Housing of a robot's air gripper, 250 a year. Sizes in mm. Angles start at the air side, heights at the outer face of the 6 mm cover below.
- Jaws 32.38 wide, 31.38 high slide on the cover at 60, 180 and 300°, each with 321 N m of tilt.
- Wedge: hub flats at radius 21.35, at 0, 120 and 240°, rising to 39.4; 12 mm arms; shaft 25.3, sealed by 2.62 cord.
- Piston guided at 114.2, between 46.5 and 81 at 6.9 bar.
- Cap 117.4 × 6.4 at 81, with 2 mm cord and a 1.6 spiral ring.
- Cover: M8 screws 30 and 59 along each jaw, 24 either side; 6 mm dowels at radius 50.6, ±88.3°.
- Robot, at 92.1: M10, or M8 from below, at 0, 120 and 240°; 6 mm dowels at ±90°; circle 133.35.
- R1/8 side fittings; M5 top openings at 62.5, ±15; 4 mm switches.

The body is turned from 7075-T6 bar, which is light for the robot, then milled and hard anodised, since steel jaws slide in it.

- Three slots, 32.5 × 31.5, give the jaws 0.12 play before coating.
- Between them, three lands at radius 21.4 guide the hub with 0.05 play. The shaft bore is 25.8, so the shaft touches only its seal.
- The web under the cylinder is 9 thick, and 6.2 over the hub's recess.
- The 114.3 bore widens to 115.6 near the top, so that the piston seal passes the upper air hole uncut. A shoulder at 81 seats the cap, and a groove above it takes the ring.
- The M10 holes run through at 8.5, so M8 screws pass from below. Their heads enter pockets 14.5 wide.
- Keyhole grooves, 4.3 with a 3 neck, hold the switches.
- Three blind 18 mm holes from below save weight.

The model, in CadQuery:

```python
"""Body."""

from math import cos, radians, sin, tan
import cadquery as cq

HEIGHT = 92.1
BODY_D = 148
COVER_T = 6
RIM_CHAMFER = 1.5
EDGE = 0.5  # broken edges and lead-ins
SEAM = 0.3  # chamfer on both sides of the seam between body and cover
RUN_OUT = 10  # cuts that open to the outside run on by this much
JAW_ANGLE = 60  # first jaw, from the ports
BORE_D = 114.3
FLOOR_Z = 46.5
BORE_RELIEF_D, BORE_RELIEF_Z = 115.6, 79.6  # lets the piston seal pass the upper air hole uncut
SEAL_LEAD_ANGLE = 25
SHAFT_BORE_D, SHAFT_BORE_LEAD = 25.8, 1  # clears the shaft by 0.25 a side; the lead-in also clears its root radius with the jaws closed
MOUTH_D = 120.5
MOUTH_ANGLE = 30
CAP_SEAT_D = 117.5  # 4 5/8 inch housing for the spiral ring
CAP_SEAT_Z = 81
CAP_TOP_Z = 87.4
RING_GROOVE_D, RING_GROOVE_W = 120.8, 1.85  # 0.2 of play over cap and ring once coated, 0.08 at the tightest sizes
GROOVE_LEAD = 0.8  # length of the lead-in that takes the cap seal past that groove
SHAFT_GROOVE_D, SHAFT_GROOVE_W = 29.7, 3.6
M5 = (5, 0.8, 4.2, 5.5)
M8 = (8, 1.25, 6.8, 9.5)
M10 = (10, 1.5, 8.5, 10.6)
RP18 = (9.728, 0.907, 8.6, 10.4)  # Rp1/8 to ISO 7-1: a taper R1/8 fitting seals in the thread
DRILL_POINT = 140
MOUNT_PCD = 5.25 * 25.4
MOUNT_THREAD = 20
POCKET_W, POCKET_Z = 14.5, 47  # room for an ISO 4762 M8 head
DOWEL_D = 6
DOWEL_DRILL, DOWEL_CHIP_ROOM = 5.8, 1
MOUNT_DOWEL_DEPTH = 12
MOUNT_DOWEL_MOUTH = 7.5
PORT_Y = 15
UPPER_PORT_Z, LOWER_PORT_Z = 81.6, 51
SPOT_D, SPOT_X = 11.3, 70.8
PORT_THREAD, PORT_DEPTH = 7.5, 10.8
AIR_D, AIR_END_X = 3, 53  # hole from the port into the cylinder
UPPER_AIR_Z, LOWER_AIR_Z = 80.4, 48.3
MANIFOLD_X = 62.5
MANIFOLD_THREAD = 7
SENSOR_X, SENSOR_Y = 62.5, 26.5
SENSOR_D, SENSOR_MOUTH = 4.3, 5.3
SENSOR_NECK = 3
FLARE_X, FLARE_ANGLE = 67, 60
COVER_SCREW_X = (30, 59)
COVER_SCREW_Y = 24
COVER_THREAD, COVER_DRILLED, COVER_THREAD_MOUTH = 16.5, 21, 8.6
COVER_DOWEL_X = 44.5
DOWEL_PRESS_D, COVER_DOWEL_DEPTH = 5.98, 12  # in the body: 0.012 to 0.032 tight on an m6 dowel
LIGHTENING_D, LIGHTENING_R, LIGHTENING_DEPTH = 18, 47, 34
SLOT_W, SLOT_H = 32.5, 31.5
HUB_RISE = 2.8
TAPER_R = 42
LAND_R = 21.4
HUB_ROOM_FILLET = 10.5
CHANNEL_W = 13.5  # in the roof of each slot, for the raised arm
BODY_R = BODY_D / 2
MOUNT_R = MOUNT_PCD / 2
WEB_Z = COVER_T + SLOT_H
HUB_ROOM_Z = WEB_Z + HUB_RISE
SHAFT_SEAL_Z = (HUB_ROOM_Z + FLOOR_Z) / 2
MOUTH_Z = HEIGHT - (MOUTH_D - CAP_SEAT_D) / 2 / tan(radians(MOUTH_ANGLE))
SEAL_LEAD = tan(radians(SEAL_LEAD_ANGLE))
BORE_LEAD = (BORE_RELIEF_D - BORE_D) / 2 / SEAL_LEAD
GROOVE_LEAD_D = CAP_SEAT_D + 2 * GROOVE_LEAD * tan(radians(MOUTH_ANGLE))
PORTS = [(PORT_Y, UPPER_PORT_Z, UPPER_AIR_Z), (-PORT_Y, LOWER_PORT_Z, LOWER_AIR_Z)]


def turned(x, y, angle):
    """A point turned about the gripper's axis."""
    a = radians(angle)
    return (x * cos(a) - y * sin(a), x * sin(a) + y * cos(a))


THIRDS = (0, 120, 240)
MOUNT_HOLES = [turned(MOUNT_R, 0, a) for a in THIRDS]
MOUNT_DOWELS = [(0, MOUNT_R), (0, -MOUNT_R)]
SENSOR_HOLES = [(SENSOR_X, SENSOR_Y), (SENSOR_X, -SENSOR_Y)]
COVER_SCREWS = [turned(x, side * COVER_SCREW_Y, JAW_ANGLE + a) for a in THIRDS for x in COVER_SCREW_X for side in (1, -1)]
COVER_DOWELS = [turned(COVER_DOWEL_X, side * COVER_SCREW_Y, side * JAW_ANGLE) for side in (1, -1)]
LIGHTENING_HOLES = [turned(LIGHTENING_R, 0, a) for a in THIRDS]


def point(d):
    """Length of a drill's point."""
    return d / 2 / tan(radians(DRILL_POINT / 2))


def drilled(d, depth, mouth=0, thread=0, thread_depth=0, flat=False):
    """The room of a hole that goes down from z = 0, with its countersink, threaded or reamed length and drill point."""
    top = max(d, thread) / 2
    wall = [(mouth / 2, 0), (top, top - mouth / 2)] if mouth else [(top, 0)]
    if thread:
        wall += [(top, -thread_depth), (d / 2, -thread_depth)]
    profile = [(0, 0), (0, -depth - (0 if flat else point(d))), (d / 2, -depth), *reversed(wall)]
    return cq.Workplane("XZ").polyline(profile).close().revolve(360, (0, 0, 0), (0, 1, 0)).val()


def tapped(size, thread_depth, depth, flat=False):
    major, _, core, mouth = size
    return drilled(core, depth, mouth, major, thread_depth, flat)


def reamed(d, depth, mouth):
    return drilled(DOWEL_DRILL, depth + DOWEL_CHIP_ROOM, mouth, d, depth)


def holes(face, points, room):
    """The same hole at each of the points on a face."""
    return face.pushPoints(points).eachpoint(lambda loc: room.moved(loc), True)


def jaw_slots(margin=0):
    """The three jaw slots, with the wedge's lands between them."""
    return (
        cq.Sketch()
        .parray(BODY_D / 2, JAW_ANGLE, 360, 3)
        .rect(BODY_D, SLOT_W + 2 * margin)
        .reset()
        .parray((LAND_R + margin) / 2, 0, 360, 3)
        .rect(LAND_R + margin, LAND_R)
        .reset()
        .clean()
    )


def screw_pockets(z, margin=0):
    """The three round-backed pockets for the heads of the through screws."""
    width = POCKET_W + 2 * margin
    return (
        cq.Workplane(origin=(0, 0, z))
        .polarArray(MOUNT_R + RUN_OUT / 2, 0, 360, 3)
        .slot2D(RUN_OUT + width, width)
    )


# Turned shape: shaft bore with its seal groove, cylinder, cap seat and ring groove
body = (
    cq.Workplane("XZ")
    .polyline([
        (SHAFT_BORE_D / 2 + SHAFT_BORE_LEAD, COVER_T), (BODY_R - SEAM, COVER_T), (BODY_R, COVER_T + SEAM),
        (BODY_R, HEIGHT - RIM_CHAMFER), (BODY_R - RIM_CHAMFER, HEIGHT),
        (MOUTH_D / 2, HEIGHT), (CAP_SEAT_D / 2, MOUTH_Z), (CAP_SEAT_D / 2, CAP_TOP_Z + RING_GROOVE_W),
        (RING_GROOVE_D / 2, CAP_TOP_Z + RING_GROOVE_W), (RING_GROOVE_D / 2, CAP_TOP_Z), (GROOVE_LEAD_D / 2, CAP_TOP_Z),
        (CAP_SEAT_D / 2, CAP_TOP_Z - GROOVE_LEAD), (CAP_SEAT_D / 2, CAP_SEAT_Z),
        (BORE_RELIEF_D / 2, CAP_SEAT_Z), (BORE_RELIEF_D / 2, BORE_RELIEF_Z), (BORE_D / 2, BORE_RELIEF_Z - BORE_LEAD),
        (BORE_D / 2, FLOOR_Z), (SHAFT_BORE_D / 2 + SEAM, FLOOR_Z), (SHAFT_BORE_D / 2, FLOOR_Z - SEAM),
        (SHAFT_BORE_D / 2, SHAFT_SEAL_Z + SHAFT_GROOVE_W / 2), (SHAFT_GROOVE_D / 2, SHAFT_SEAL_Z + SHAFT_GROOVE_W / 2),
        (SHAFT_GROOVE_D / 2, SHAFT_SEAL_Z - SHAFT_GROOVE_W / 2), (SHAFT_BORE_D / 2, SHAFT_SEAL_Z - SHAFT_GROOVE_W / 2),
        (SHAFT_BORE_D / 2, HUB_ROOM_Z + SHAFT_BORE_LEAD), (SHAFT_BORE_D / 2 + SHAFT_BORE_LEAD, HUB_ROOM_Z),
    ])
    .close()
    .revolve(360, (0, 0, 0), (0, 1, 0))
)

# Jaw slots and screw pockets
body = body.cut(cq.Workplane().placeSketch(jaw_slots()).extrude(WEB_Z))
body = body.cut(screw_pockets(0).extrude(POCKET_Z))

# Room for the wedge: a hexagon, three sides of which are its lands, and a channel over each arm
hexagon = [turned(LAND_R, LAND_R * tan(radians(30)), a) for a in range(0, 360, 60)]
hub_room = cq.Workplane().polyline(hexagon).close().extrude(HUB_ROOM_Z).edges("|Z").fillet(HUB_ROOM_FILLET)
channels = cq.Sketch().parray(TAPER_R / 2, JAW_ANGLE, 360, 3).slot(TAPER_R, CHANNEL_W).reset().clean()
hub_room = hub_room.union(cq.Workplane().placeSketch(channels).extrude(HUB_ROOM_Z))
body = body.cut(hub_room)

# Lead-in for jaws and lobes, and the seam round the pockets
body = body.cut(cq.Workplane(origin=(0, 0, COVER_T)).placeSketch(jaw_slots(EDGE)).extrude(EDGE, taper=45))
body = body.cut(screw_pockets(COVER_T, SEAM).extrude(SEAM, taper=45))

# Holes in the cover's seat, seen from below; each pattern is symmetric about the x axis
seat = cq.Workplane(cq.Plane(origin=(0, 0, COVER_T), xDir=(1, 0, 0), normal=(0, 0, -1)))
body = body.cut(holes(seat, COVER_SCREWS, drilled(M8[2], COVER_DRILLED, COVER_THREAD_MOUTH, M8[0], COVER_THREAD)))
body = body.cut(holes(seat, COVER_DOWELS, reamed(DOWEL_PRESS_D, COVER_DOWEL_DEPTH, DOWEL_D + 2 * EDGE)))
body = body.cut(holes(seat, LIGHTENING_HOLES, drilled(LIGHTENING_D, LIGHTENING_DEPTH, flat=True)))

# Mounting face
top_face = cq.Workplane(origin=(0, 0, HEIGHT))
body = body.cut(holes(top_face, MOUNT_HOLES, tapped(M10, MOUNT_THREAD, HEIGHT - POCKET_Z + 1)))
body = body.cut(holes(top_face, MOUNT_DOWELS, reamed(DOWEL_D, MOUNT_DOWEL_DEPTH, MOUNT_DOWEL_MOUTH)))
body = body.cut(holes(top_face, SENSOR_HOLES, drilled(SENSOR_D, HEIGHT, SENSOR_MOUTH)))

# Necks and flared mouths of the sensor grooves
flare = SENSOR_NECK / 2 + RUN_OUT * tan(radians(FLARE_ANGLE / 2))
for _, y in SENSOR_HOLES:
    neck = (
        cq.Workplane(origin=(0, y, 0))
        .polyline([
            (SENSOR_X, -SENSOR_NECK / 2), (FLARE_X, -SENSOR_NECK / 2), (FLARE_X + RUN_OUT, -flare),
            (FLARE_X + RUN_OUT, flare), (FLARE_X, SENSOR_NECK / 2), (SENSOR_X, SENSOR_NECK / 2),
        ])
        .close()
        .extrude(HEIGHT)
    )
    body = body.cut(neck)

# Side ports, their holes into the cylinder, and the manifold ports above them
spot_face = cq.Workplane("YZ", origin=(SPOT_X, 0, 0))
air_face = cq.Workplane("YZ", origin=(MANIFOLD_X, 0, 0))
for y, port_z, air_z in PORTS:
    body = body.cut(cq.Workplane("YZ", origin=(SPOT_X, y, port_z)).circle(SPOT_D / 2).extrude(RUN_OUT))
    body = body.cut(holes(spot_face, [(y, port_z)], tapped(RP18, PORT_THREAD, PORT_DEPTH, flat=True)))
    body = body.cut(holes(air_face, [(y, air_z)], drilled(AIR_D, MANIFOLD_X - AIR_END_X)))
    body = body.cut(holes(top_face, [(MANIFOLD_X, y)], tapped(M5, MANIFOLD_THREAD, HEIGHT - port_z - 1)))

result = body
```
